Design the deck that a small quadcopter's flight board stands on. It also closes the clamp on the four arm roots below it. Datum: centre of the board, x right, y aft, in mm.

- Board: M2 screws at (0, ±18.03) and (±18.03, 0).
- Standoffs 4 across stand on top at (±10.15, ±19.7), with M2 arm screws through the plate, and at (±9.6, 36.3), with M2 screws from below.
- Press nuts at (±4.2, ±17), with a knurled shank 3.1 across and 0.8 long.
- A core below has pegs 2.8 across and 0.9 high at (±12.5, 2), which mustn't stand proud.
- The arms support the plate to y = 22.9. Each arm pushes up with about 20 N near x = ±12.
- The tail standoffs together bring down up to 5 N.
- Keep behind y = -30, where the camera tilts.
- Live electronics above; damp. 100 a year, at low mass.

With a circuit board just above, an insulating sheet is welcome. Phenolic laminate gives that cheaply, and a router cuts the outline and drills every hole.

One millimetre is enough because the loads land close to supports. The arms push up at the plate's edge, x = 12.35, and the standoffs back it out to 11.95. At the tail, 5 N on a 13.4 mm overhang makes 67 N mm; over a 24.7 mm width that is 67 / 4.1 = 16 MPa, against about 130. The 0.9 mm pegs also stay below the top face.

The plate is 62.5 mm long, from y = -24 to just past the tail standoffs. Lobes widen it to 42 mm for the side board screws. Nut holes are 3 mm, so the 3.1 mm knurls bite; the peg holes are the same size. A 7.2 x 14 mm window opens the middle.

The model, in CadQuery:

```python
"""Mid plate."""

import math
import cadquery as cq

MID_T = 1
SCREW_HOLE = 2.2  # M2 clearance (ISO 273 fine)
BOARD_PITCH = 25.5  # all-in-one flight board, 25.5 x 25.5 M2, turned 45 degrees
BOARD_R = BOARD_PITCH / math.sqrt(2)
POST_X, TAIL_POST_X = 10.15, 9.6
ROOT_POST_Y, END_POST_Y = 19.7, 36.3
NUT_X, NUT_Y = 4.2, 17
NUT_HOLE = 3
PEG_X = 12.5
PEG_Y = 2
BLEND_R = 2
EAR_R = 2.2
EAR_X = POST_X + EAR_R
LOBE_X, LOBE_Y, LOBE_R = 21, 4, 1
DIAMOND = LOBE_X + LOBE_Y  # the lobes' flanks run at 45 degrees
MID_FRONT_Y = -24
WINDOW_W, WINDOW_L, WINDOW_R = 7.2, 14, 0.6


def both_sides(*spots):
    return [(side * x, y) for x, y in spots for side in (-1, 1)]


ROOT_POSTS = both_sides((POST_X, -ROOT_POST_Y), (POST_X, ROOT_POST_Y))
TAIL_POSTS = both_sides((TAIL_POST_X, END_POST_Y))
NUTS = both_sides((NUT_X, -NUT_Y), (NUT_X, NUT_Y))
SIDE_BOARD_HOLES = both_sides((BOARD_R, 0))
BOARD_HOLES = [(0, -BOARD_R), *SIDE_BOARD_HOLES, (0, BOARD_R)]
PEGS = both_sides((PEG_X, PEG_Y))


def mirrored(half):
    """The corners of a symmetric outline from those of its right half, nose to tail."""
    return half + [(-x, *rest) for x, *rest in reversed(half)]


def lobe_corners(side_x):
    return [(side_x, side_x - DIAMOND, BLEND_R), (LOBE_X, -LOBE_Y, LOBE_R), (LOBE_X, LOBE_Y, LOBE_R), (side_x, DIAMOND - side_x, BLEND_R)]


MID_CORNERS = mirrored([(EAR_X, MID_FRONT_Y, EAR_R), *lobe_corners(EAR_X), (EAR_X, END_POST_Y + EAR_R, EAR_R)])
MID_HOLES = {SCREW_HOLE: ROOT_POSTS + TAIL_POSTS + BOARD_HOLES, NUT_HOLE: NUTS + PEGS}

plate = cq.Workplane("XY").polyline([(x, y) for x, y, _ in MID_CORNERS]).close().extrude(MID_T)
for x, y, radius in MID_CORNERS:
    plate = plate.edges(cq.selectors.NearestToPointSelector((x, y, MID_T / 2))).fillet(radius)

window = cq.Workplane("XY").rect(WINDOW_W, WINDOW_L).extrude(MID_T).edges("|Z").fillet(WINDOW_R)
plate = plate.cut(window)

for d, spots in MID_HOLES.items():
    plate = plate.faces(">Z").workplane(origin=(0, 0, MID_T)).pushPoints(spots).hole(d)

result = plate
```
